- Drives the upright shaft of a toy car's gearbox, and passes part of the power up to the gears that move its driver.
- Datum: the upper face of a collar on the 2 mm steel shaft, 3.6 mm across and 0.5 thick. The shaft is knurled to 2.1 mm above it.
- Input: a 10-tooth pinion, module 0.5, shifted +0.3, 10.5 mm away; ratio 3.2. Its teeth are free from -0.95 to +2.5 mm.
- Above them the same neighbour carries a disc that comes within 3.5 mm of this axis.
- Output: a 32-tooth wheel, shifted -0.3, on that 10.5 mm axis, at +4.95 to +6.75 mm; ratio 3.2.
- A fixed 5 mm bearing face lies at -0.55 mm, another gear at +7.25 mm.
- Up to 20 N mm at stall, about 580 rpm, greased. 200,000 a year.

A 32-tooth wheel and a 10-tooth pinion are moulded as one piece in acetal. The ratios and the 10.5 mm centres fix both tooth counts. Opposite shifts, -0.3 and +0.3, match the mating gears and strengthen the small teeth.

The pinion's tip radius is 3.15 mm, so it rises past the neighbour's disc with 0.35 mm to spare. It ends 0.25 mm below the next gear.

This gear must turn the shaft, so its bore is 1.95 mm and grips the knurled shaft along 7 mm. Between bore and tooth root there is 1.05 mm of acetal. A pocket 0.3 mm deep takes the top of the collar, which stops the press, and the wheel's underside stays 0.2 mm clear of the bearing face when the collar rests on it.

The wheel is 2.3 mm thick at its teeth. A ring sunk from below leaves a 1.3 mm web, which avoids a thick section that would sink and pull the teeth out of round.

The part in FreeCAD (millimetres):

```python
"""Shaft gear. z = 0 is the wheel's underside, 0.3 mm below the collar's upper face; constants in _Z are heights above the floor that the toy stands on."""

import math
import FreeCAD as App
import Part
from FreeCAD import Vector

THIN = 1.3
PRESS_D = 1.95
MODULE, BACKLASH, PRESSURE = 0.5, 0.06, math.radians(20)
PINION = (8, 0.4)
SMALL = (10, 0.3)
LARGE = (32, -0.3)
SPUR_T = 2.3
SHAFT_COLLAR_Z = 28.7
COLLAR = (3.6, 0.5)
SPUR_Z = 28.9
CRANK_Z = 36.45


def prism(face, z0, z1):
    return face.translated(Vector(0, 0, z0)).extrude(Vector(0, 0, z1 - z0))


def spur(teeth, shift, turned=0.0):
    """Involute outline with a tooth on +x, turned by so many pitches."""
    pitch_r = MODULE * teeth / 2
    base_r, root_r = pitch_r * math.cos(PRESSURE), pitch_r + MODULE * (shift - 1.25)
    tip_r = pitch_r + MODULE * (shift + (1 if teeth > PINION[0] else 0.85))
    flank = [max(base_r, root_r) + (tip_r - max(base_r, root_r)) * f for f in (0, 0.4, 1)]
    edges = []
    for k in range(teeth):
        middle = 2 * math.pi * (k + turned) / teeth

        def at(r, side, tooth=0):
            angle = middle + 2 * math.pi * tooth / teeth + side * half_tooth(teeth, shift, max(r, base_r))
            return Vector(r * math.cos(angle), r * math.sin(angle), 0)

        for side in (-1, 1):
            edges.append(Part.Arc(*(at(r, side) for r in flank)).toShape())
            if root_r < base_r:
                edges.append(Part.LineSegment(at(root_r, side), at(base_r, side)).toShape())
        edges.append(Part.LineSegment(at(tip_r, -1), at(tip_r, 1)).toShape())
        edges.append(Part.LineSegment(at(root_r, 1), at(root_r, -1, 1)).toShape())
    return Part.Face(Part.Wire(Part.sortEdges(edges)[0]))


def half_tooth(teeth, shift, r):
    """Half the angle that a tooth spans at radius r."""
    pitch_r = MODULE * teeth / 2
    slope = math.acos(min(pitch_r * math.cos(PRESSURE) / r, 1))
    thick = MODULE * (math.pi / 2 + 2 * shift * math.tan(PRESSURE)) - BACKLASH / 2
    return thick / (2 * pitch_r) + math.tan(PRESSURE) - PRESSURE - math.tan(slope) + slope


thick = SPUR_T
height = CRANK_Z - 0.25 - SPUR_Z
bore = PRESS_D
pocket = SHAFT_COLLAR_Z + COLLAR[1] - SPUR_Z

gear = prism(spur(*LARGE, 0.5), 0, thick)
groove = Part.makeCone(6, 5.9, thick - THIN).cut(Part.makeCone(2.9, 3, thick - THIN))
gear = gear.cut(groove)
gear = gear.fuse(prism(spur(*SMALL), thick, height))
gear = gear.cut(Part.makeCylinder((COLLAR[0] + 0.4) / 2, pocket))
gear = gear.cut(Part.makeCylinder(bore / 2, height))
gear = gear.cut(Part.makeCone(bore / 2 + 0.2, bore / 2, 0.2, Vector(0, 0, pocket)))

result = gear.removeSplitter()
Part.show(result)
```
